Two of these forks, joined back to back with their axes crossed at 90 degrees, link the two servos of a tilting table; that makes 400 a year. Each straddles a servo in its seat, 29.6 mm long on the axis and centred in the fork. At one end a 4.8 mm spline projects 2.8 mm. It takes a single-arm horn 14.5 mm long to its tip's centre, with a 7 mm hub 4 mm high and an arm 1.5 mm thick, whose outer face lies 19.2 mm from the middle. The horn's arm tapers from 5.2 mm wide at the axis to 4 mm at the tip's centre. At the other end is a fixed bush, 3 mm across and 3.5 mm long, under a 4 mm screw head; bush and screw go in from outside once the fork is on. The servo's ear swings at 10.9 mm from the axis, towards the fork's base. A servo plug of 7.8 by 2.5 mm must pass through the joined bases. Each side carries 25 N down, and the horn brings 0.18 N m at stall. Used indoors.

The spline is already in place when the fork goes on, so the driven arm has a slot 2.6 mm deep from its tip and slides over it. The horn then enters from outside, into a pocket that takes the torque along the horn's length.

The arms are 4 mm thick and 11 mm wide, with inner faces 30.4 mm apart for 0.4 mm of play at each end. At the 7.4 mm hub hole, stall torque gives 180 N mm / 56 mm³ = 3.2 MPa. This acts across the layers, since the PLA print stands on its disc; five perimeters fill the arms. The idle arm runs on the bush in a drilled 3.2 mm bore, with the screw head in a recess.

The axis lies 24.5 mm above the disc's inner face. With the fork level, that leaves 13.6 mm beyond the ear for the centre nut and the lead. The disc is 40 mm across, just enough to cover the arms' corners. Its dowel hole sits on the diagonal and its two slots are a quarter turn apart, so one print fits both places.

CAD program (CadQuery, mm):

```python
"""Yoke. A disc with a driven arm at +x and an idle arm at -x; z = 0 is the disc's outer face, and the servo's axis lies at z = 27.5."""

import cadquery as cq

CLEAR = 0.2  # a side, where a print takes another part
LEAD_IN = 0.3
THROUGH = {1.4: 1.7, 1.7: 1.9, 2: 2.2, 2.2: 2.4, 2.5: 2.8}
TOWER_TOP = 26.6
SPLINE_D = 4.8
SPLINE_H = 2.8
HORN_L = 14.5
HORN_HUB = 7
HORN_ROOT = 5.2
HORN_TIP = 4
HORN_T = 1.5
HOLDER_WALL = 3
DISC_D, DISC_T, DISC_CHAMFER = 40, 3, 0.6
ARM_W, ARM_T, ARM_L = 11, 4, 24.5
GUSSET_W, GUSSET_H = 1.8, 5.5
END_PLAY = 0.4
ARM_IN = (HOLDER_WALL + TOWER_TOP) / 2 + END_PLAY
ARM_OUT = ARM_IN + ARM_T
YOKE_H = DISC_T + ARM_L
PIVOT_BORE = 3.2
PIVOT_RECESS_D = 4.6
PIVOT_RECESS = 1.5
DISC_SCREW = (2.5, 10, 5, 2.1)
DOWEL_L = 4
DOWEL_HOLE = 2.3
DOWEL_AT = (9, -9)
LEAD_SLOT, LEAD_SLOT_R = (8.6, 3.4), 8  # passes a servo plug


def horn_outline(plane, grow=0):
    """The horn's arm, pointing to -x."""
    root, tip = HORN_ROOT / 2 + grow, HORN_TIP / 2 + grow
    return (
        cq.Workplane(plane)
        .moveTo(0, root)
        .lineTo(-HORN_L, tip)
        .threePointArc((-HORN_L - tip, 0), (-HORN_L, -tip))
        .lineTo(0, -root)
        .close()
    )


driven_face = cq.Plane((ARM_OUT, 0, YOKE_H), (0, 0, 1), (1, 0, 0))
idle_face = cq.Plane((-ARM_OUT, 0, YOKE_H), (0, 0, 1), (-1, 0, 0))

arm = (
    cq.Workplane("YZ")
    .workplane(offset=ARM_IN)
    .moveTo(-ARM_W / 2, DISC_T)
    .lineTo(ARM_W / 2, DISC_T)
    .lineTo(ARM_W / 2, YOKE_H)
    .threePointArc((0, YOKE_H + ARM_W / 2), (-ARM_W / 2, YOKE_H))
    .close()
    .extrude(ARM_T)
    .edges("<X and %CIRCLE")
    .chamfer(LEAD_IN)
)
gusset = (
    cq.Workplane("XZ")
    .polyline([(ARM_IN - GUSSET_W, DISC_T), (ARM_IN, DISC_T), (ARM_IN, DISC_T + GUSSET_H)])
    .close()
    .extrude(ARM_W / 2, both=True)
)
arm = arm.union(gusset)
disc = cq.Workplane("XY").circle(DISC_D / 2).extrude(DISC_T).faces("<Z").edges().chamfer(DISC_CHAMFER)
yoke = disc.union(arm).union(arm.mirror("YZ"))

# Seat of the horn
yoke = yoke.cut(horn_outline(driven_face, CLEAR).extrude(-HORN_T))
yoke = yoke.copyWorkplane(cq.Workplane(driven_face)).cskHole(
    HORN_HUB + 2 * CLEAR, HORN_HUB + 2 * (CLEAR + LEAD_IN), 90, ARM_T
)

# Way in for the spline, from the arm's tip
yoke = yoke.cut(
    cq.Workplane("XY", origin=(ARM_IN, 0, YOKE_H)).box(
        2 * (SPLINE_H - END_PLAY + CLEAR), SPLINE_D + 2 * CLEAR, ARM_W, centered=(True, True, False)
    )
)

# Idle pivot: the bush runs 0.2 loose in the arm, and the screw's head stays 0.6 off the recess's floor
yoke = yoke.copyWorkplane(cq.Workplane(idle_face)).cboreHole(PIVOT_BORE, PIVOT_RECESS_D, PIVOT_RECESS, ARM_T)
yoke = yoke.copyWorkplane(cq.Workplane(idle_face).workplane(offset=-PIVOT_RECESS)).cskHole(
    PIVOT_BORE, PIVOT_BORE + 2 * LEAD_IN, 90, ARM_T - PIVOT_RECESS
)

# Centre screw, dowel and slots for the lead: these line up with the discs back to back at 90 degrees
yoke = yoke.copyWorkplane(cq.Workplane("XY", origin=(0, 0, DISC_T))).hole(THROUGH[DISC_SCREW[0]], DISC_T)
yoke = yoke.copyWorkplane(cq.Workplane(cq.Plane((*DOWEL_AT, 0), (1, 0, 0), (0, 0, -1)))).cskHole(
    DOWEL_HOLE, DOWEL_HOLE + 2 * LEAD_IN, 90, DOWEL_L / 2 + CLEAR
)
slots = (
    cq.Workplane("XY")
    .polarArray(LEAD_SLOT_R, 90, 90, 2)
    .rect(LEAD_SLOT[1], LEAD_SLOT[0])
    .extrude(DISC_T)
    .edges("|Z")
    .fillet(0.8)
)
result = yoke.cut(slots)
```
